Inside the foot of a welded box mast, a hinge tube runs from the front wall to the rear wall. When the crane starts across the row, the load pushes this tube lengthwise with 6.6 kN. The walls are 990 mm wide and only 5 mm thick, so the tube would push them in and out like a drum skin. Find a way to lead this push into the mast.

The walls' inner faces are 520 mm apart. The tube is 100 mm across, its axis 135 mm above the mast's lower end. A 10 mm sole plate, with a window of 810 x 380 mm in its middle, is welded on there last. The push reverses at every start and stop. Two masts a year.

Thin plate is weak when pushed square to its face and strong along its own plane. So the push should leave the tube through a plate that lies in the same direction as the tube.

A plain web does this. It stands upright under the tube and is welded to the tube along the top, to a wall at each end, and to the sole along the 70 mm beside each wall. Its size follows: 520 mm long, and 135 - 50 = 85 mm high.

The free choice is the thickness. At 5 mm the shear where it meets the sole is 6,600 / (2 x 70 x 5) = 9 MPa, low enough for a push that reverses all day. It also matches the walls, so the welds heat both sides alike.

It is laser-cut from S355 and goes in before the sole, while the foot is still open from below.

The part in CadQuery (millimetres):

```python
"""Pivot web. Ties the pivot tube to the sole, so that thrust along the tube does not bend the mast's walls.
Drawn lying flat, with the origin at the middle of one face: x runs along the tube, y up toward it."""

import cadquery as cq

MAST_D = 600
RAIL_W = 50
REAR_RAIL_T = 20
MAST_T = 5
MAST_FOOT = 135
FRONT_Y, BACK_Y = RAIL_W - MAST_D / 2, MAST_D / 2 - REAR_RAIL_T  # outer faces of the walls
BOX_D = BACK_Y - FRONT_Y
SIDE_W = BOX_D - 2 * MAST_T
PIVOT_TUBE_D = 100
PIVOT_WEB_H = MAST_FOOT - PIVOT_TUBE_D / 2
length = SIDE_W
width = PIVOT_WEB_H
thickness = MAST_T

result = cq.Workplane("XY").rect(length, width).extrude(thickness)
```
